- Drives the first gear stage of a robot's waist from a servo motor that stands below a sealed lid.
- Datum: the shoulder on the motor's shaft.
- Shaft: 19 mm, 6 mm key, ends 44 mm above the shoulder, with an M6 thread in its end for a screw and washer.
- Wheel: 86 teeth, module 1.5, 20°, on centres of 84 mm. Its teeth lie from 29 to 47 mm above the shoulder.
- A sleeve for the lid's seal, 45 mm outside, 35 mm bore and 20 mm long, is pressed on below the teeth.
- Motor and pinion must draw out downward through that 45 mm seal.
- Torque 9.5 N m rated, 27 N m peak, both ways; about 2,030 rpm, in grease.
- 150 a year.

The centres give the tooth count: 2 x 84 / 1.5 - 86 = 26. The tips then measure 42 mm, and pass the 45 mm seal when the motor is drawn.

Peak torque makes 27 / 0.0195 = 1,385 N at the teeth. Over 18 mm of face that is about 150 MPa at the root, comfortable for case-hardened 16MnCr5. I make the teeth 20 wide, so the wheel stays covered if it sits up to 2 mm high.

The hub is 35 mm, just under the 35.25 root circle, so the hob runs out freely and the sleeve slides up from below. Above the keyway's corners about 5 mm of steel is left to the root.

In all the pinion is 49 long, 5 more than the shaft, so the end screw clamps it down onto the shoulder. It is turned, hobbed, broached and hardened. Bore and hub are ground last, since hardening moves them.

CAD program (CadQuery, mm):

```python
"""Waist pinion."""

import math
import cadquery as cq


def sin(a):
    return math.sin(math.radians(a))


def cos(a):
    return math.cos(math.radians(a))


def polar(r, a):
    return r * cos(a), r * sin(a)


LEAD = 0.5
MODULE = 1.5
PINION_TEETH = 26
BACKLASH = 0.12
PINION_HUB = (35, 29)
PINION_W = 20
WAIST_MOTOR = {"shaft": 19, "key": 6}


def gear_outline(teeth, z):
    """Involute spur teeth, 20 degrees, one of them on +x."""
    pitch = MODULE * teeth / 2
    base, tip, root = pitch * cos(20), pitch + MODULE, pitch - 1.25 * MODULE

    def half(r):
        roll = lambda a: math.tan(a) - a
        return math.degrees((math.pi * MODULE / 2 - BACKLASH) / (2 * pitch) + roll(math.radians(20)) - roll(math.acos(min(base / r, 1))))
    start, blend = root + 0.35 * MODULE, math.degrees(0.3 * MODULE / root)
    flank = [(root, half(start) + blend)] + [(r, half(r)) for r in (start + (tip - start) * k / 4 for k in range(5))]
    tooth = [(r, -a) for r, a in flank] + flank[::-1]
    outline = cq.Workplane("XY", origin=(0, 0, z)).moveTo(*polar(root, tooth[-1][1] - 360 / teeth))
    for k in range(teeth):
        turn = 360 * k / teeth
        p = [polar(r, a + turn) for r, a in tooth]
        outline = (
            outline.lineTo(*p[0])
            .lineTo(*p[1])
            .threePointArc(p[3], p[5])
            .threePointArc(polar(tip, turn), p[6])
            .threePointArc(p[8], p[10])
            .lineTo(*p[11])
        )
    return outline.close()


def keyway_depth(motor):
    """From the axis to the floor of a hub's keyway, DIN 6885."""
    return motor["shaft"] / 2 + {5: 2.3, 6: 2.8, 10: 3.3}[motor["key"]]


length = PINION_HUB[1] + PINION_W
keyway = cq.Workplane("XY").box(keyway_depth(WAIST_MOTOR), WAIST_MOTOR["key"], length, centered=(False, True, False))
pinion = (
    cq.Workplane("XY")
    .circle(PINION_HUB[0] / 2)
    .extrude(PINION_HUB[1])
    .union(gear_outline(PINION_TEETH, PINION_HUB[1]).extrude(PINION_W))
    .faces("<Z")
    .workplane()
    .hole(WAIST_MOTOR["shaft"])
    .faces("<Z")
    .edges()
    .chamfer(LEAD)
    .cut(keyway)
)

result = pinion
```
